Design the left foot of a 1.8 kg walking robot; 1,000 a year.

The ankle roll axis runs fore and aft; measure from its midpoint. The servo lies on its side with its tail outward, from 10 inboard to 29.8 outboard. It is 20.1 high, centred on the axis. Its end faces are 39.0 apart, front to rear. Each has pilot holes for 2 mm tapping screws at 12.5 and 19.5 outboard, 7 below the axis, and at 26.5 on the axis; the rear face has one more at 26.5, 7 below. The screws must not let the servo slip.

The ankle's bracket turns about the axis just beyond both faces, on cheeks with round ends of 11 radius. Inside each cheek a disc of 20 diameter turns with it, 2.0 clear of the servo's face. The axis should be as low as possible.

The robot's middle plane is 32.5 inboard, and the feet must pass with 10 between them. The foot may have to carry the whole weight on any edge. A rubber pad goes under it, and a 12.5 square cable mount sticks on the heel.

A low ankle brings the servo's underside to 1.9 mm above the sheet, with no room between them for a separate mount of 1.52 mm sheet and its 1.6 mm screw heads. The sheet, 1.52 mm aluminium, has a window under the servo, and the metal from that window becomes the servo's mounts: two tabs bent up at its end faces, 39.3 mm apart. The axis lies 13.5 mm above the underside, so the bracket's 11 mm cheek ends clear the sole by 1.0 mm.

The sole reaches 26 mm inboard, which leaves 13 mm between the feet, and 50 mm outboard. With all the weight on the toe or heel edge, 58 mm from the middle of the servo, the servo's screws see 1.8 x 9.81 x 0.058 = 1.02 N m, which the tabs take as 1.02 / 0.039 = 26 N up on one face and down on the other. The inner edge gives a smaller moment but loads single screws more: it lies about 47 mm from the middle of the screws, and its 1.8 x 9.81 x 0.047 = 0.83 N m twists the servo between the tabs, against screws no more than 10 mm from that middle. To keep the servo from slipping, their holes are drilled 2.1 mm in a jig after bending.

The window leaves only narrow strips beside the servo. They are stiffened by rims up to 11 mm high along the outer edges and by 6.2 mm kerbs along the window. Toe and heel stay flat, with clipped corners, and the heel has room for the cable mount.

CAD program (FreeCAD, mm):

```python
"""Left foot: x runs outward from the ankle roll axis, y to the heel, and z up from the underside; the axis lies at z = 13.5."""

import FreeCAD as App
import Part
from FreeCAD import Vector

SHEET = 1.52
RELIEF = 1.5
CORNER = 1.5
M2_CLOSE = 2.1  # drilled in a jig after bending, where screws locate a servo
SERVO_LENGTH = 39.82
SERVO_NOSE = 10
SERVO_TAIL = SERVO_LENGTH - SERVO_NOSE
SERVO_FACE = 19.5
HOLE_RING = 7
MOUNT = 19.5  # from the axis to the middle of the ring of mounting holes
NEAR_HOLES = [(MOUNT - HOLE_RING, y) for y in (-HOLE_RING, HOLE_RING)]
MIDDLE_HOLES = [(MOUNT, y) for y in (-HOLE_RING, HOLE_RING)]
CORNER_HOLES = [(MOUNT + HOLE_RING, y) for y in (-HOLE_RING, HOLE_RING)]
TAIL_HOLE = (MOUNT + HOLE_RING, 0)
GRIP_PLAY = 0.15
LIP = 6.2  # long enough to lie across the die
ANKLE_HEIGHT = 13.5
SOLE_IN, SOLE_OUT, SOLE_LENGTH = 26, 50, 116
TOE_CLIP = (19, 9)
RIM_LOW, RIM_HIGH, RIM_STEP, RIM_SLANT = 8.5, 11, 22, 9
RIM_SLOT, RIM_SLOT_AT = (10, 3), (32, 7.6)
TAB_START, TAB_HEIGHT = 8, 16.5
KERB_IN, KERB_OUT, KERB_LENGTH, KERB_HEIGHT = 14.5, 35, 32, LIP

BEND = 2 * SHEET  # from a bend's outside corner to where the flat begins


def plate(points):
    """A flat sheet on z = 0 with a closed outline through the points."""
    corners = [Vector(x, y, 0) for x, y in points]
    return Part.Face(Part.makePolygon(corners + corners[:1])).extrude(Vector(0, 0, SHEET))


def both_sides(*points):
    """An outline that is symmetric about y, from the points of its right half."""
    return list(points) + [(-x, y) for x, y in reversed(points)]


def pair(x, y):
    return [(-x, y), (x, y)]


def round_corners(leaf, radius, points):
    middles = [Vector(x, y, SHEET / 2) for x, y in points]
    edges = [e for e in leaf.Edges if any(e.CenterOfMass.distanceToPoint(p) < 0.01 for p in middles)]
    return leaf.makeFillet(radius, edges)


def slot(length, width, x, y):
    r, half = width / 2, (length - width) / 2
    a, b = Vector(x - half, y - r, 0), Vector(x + half, y - r, 0)
    c, d = Vector(x + half, y + r, 0), Vector(x - half, y + r, 0)
    wire = Part.Wire([
        Part.LineSegment(a, b).toShape(),
        Part.Arc(b, Vector(x + half + r, y, 0), c).toShape(),
        Part.LineSegment(c, d).toShape(),
        Part.Arc(d, Vector(x - half - r, y, 0), a).toShape(),
    ])
    return Part.Face(wire).extrude(Vector(0, 0, SHEET))


def tab(start, end, height):
    """A plain flange with rounded corners."""
    leaf = plate([(start, BEND), (end, BEND), (end, height), (start, height)])
    return round_corners(leaf, min(CORNER, (height - BEND) / 2), [(start, height), (end, height)])


def relief_room(start, end):
    """The room for a bend inside the sheet, with a round relief at each end."""
    p = [
        Vector(start - RELIEF, 0.1, 0),
        Vector(start - RELIEF, -BEND, 0),
        Vector(start, -BEND, 0),
        Vector(end, -BEND, 0),
        Vector(end + RELIEF, -BEND, 0),
        Vector(end + RELIEF, 0.1, 0),
    ]
    low = -BEND - RELIEF / 2
    wire = Part.Wire([
        Part.LineSegment(p[0], p[1]).toShape(),
        Part.Arc(p[1], Vector(start - RELIEF / 2, low, 0), p[2]).toShape(),
        Part.LineSegment(p[2], p[3]).toShape(),
        Part.Arc(p[3], Vector(end + RELIEF / 2, low, 0), p[4]).toShape(),
        Part.LineSegment(p[4], p[5]).toShape(),
        Part.LineSegment(p[5], p[0]).toShape(),
    ])
    return Part.Face(wire).extrude(Vector(0, 0, SHEET))


def flange(part, corner, heading, leaf, start, end, relief=False):
    """Bends a leaf up from the sheet, and gives the part with its new flange.

    corner: a point of the bend's outside corner; heading: the way out of the sheet there. The leaf's y runs
    away from that corner, and its bend reaches from start to end along x."""
    root = App.Placement(Vector(corner[0], corner[1], 0), App.Rotation(Vector(0, 0, 1), heading - 90)).toMatrix()
    if relief:
        part = part.cut(relief_room(start, end).transformed(root))
    section = Part.Face(Part.makePolygon([
        Vector(start, -BEND, 0),
        Vector(start, -BEND, SHEET),
        Vector(end, -BEND, SHEET),
        Vector(end, -BEND, 0),
        Vector(start, -BEND, 0),
    ]))
    bend = section.revolve(Vector(0, -BEND, 2 * SHEET), Vector(1, 0, 0), 90)
    upright = leaf.rotated(Vector(0, 0, 0), Vector(1, 0, 0), 90)
    return part.multiFuse([bend.transformed(root), upright.transformed(root)]).removeSplitter()


toe, rim_end = SOLE_LENGTH / 2, SOLE_LENGTH / 2 - TOE_CLIP[1]
inner_rim = plate(both_sides(
    (rim_end, BEND),
    (rim_end, BEND + 0.5),
    (rim_end - RIM_SLANT, RIM_HIGH),
    (RIM_STEP, RIM_HIGH),
    (RIM_STEP - 1, RIM_LOW),
))
inner_rim = round_corners(inner_rim, CORNER, pair(rim_end - RIM_SLANT, RIM_HIGH))
outer_rim = inner_rim
for x, y in pair(*RIM_SLOT_AT):
    outer_rim = outer_rim.cut(slot(*RIM_SLOT, x, y))

grip = SERVO_FACE + GRIP_PLAY
tab_holes = [(x, ANKLE_HEIGHT + y) for x, y in (NEAR_HOLES[0], MIDDLE_HOLES[0], CORNER_HOLES[0], TAIL_HOLE)]
servo_tab = tab(TAB_START, SERVO_TAIL, TAB_HEIGHT)
for x, y in tab_holes:
    servo_tab = servo_tab.cut(Part.makeCylinder(M2_CLOSE / 2, SHEET + 2, Vector(x, y, -1)))
kerb = tab(-KERB_LENGTH / 2, KERB_LENGTH / 2, KERB_HEIGHT)

# the sole's flat, up to the bends of the rims
half = [(SOLE_OUT - BEND, rim_end), (SOLE_OUT - TOE_CLIP[0], toe), (TOE_CLIP[0] - SOLE_IN, toe), (BEND - SOLE_IN, rim_end)]
part = plate(half + [(x, -y) for x, y in reversed(half)])
part = part.cut(Part.makeBox(KERB_OUT + KERB_IN, 2 * grip, SHEET + 2, Vector(-KERB_IN, -grip, -1)))

part = flange(part, (SOLE_OUT, 0), 0, outer_rim, -rim_end, rim_end)
part = flange(part, (-SOLE_IN, 0), 180, inner_rim, -rim_end, rim_end)
part = flange(part, (0, -grip), 90, servo_tab, TAB_START, SERVO_TAIL, relief=True)
part = flange(part, (0, grip), -90, servo_tab.mirror(Vector(0, 0, 0), Vector(1, 0, 0)), -SERVO_TAIL, -TAB_START, relief=True)
part = flange(part, (KERB_OUT, 0), 180, kerb, -KERB_LENGTH / 2, KERB_LENGTH / 2, relief=True)
part = flange(part, (-KERB_IN, 0), 0, kerb, -KERB_LENGTH / 2, KERB_LENGTH / 2, relief=True)

result = part
Part.show(result)
```
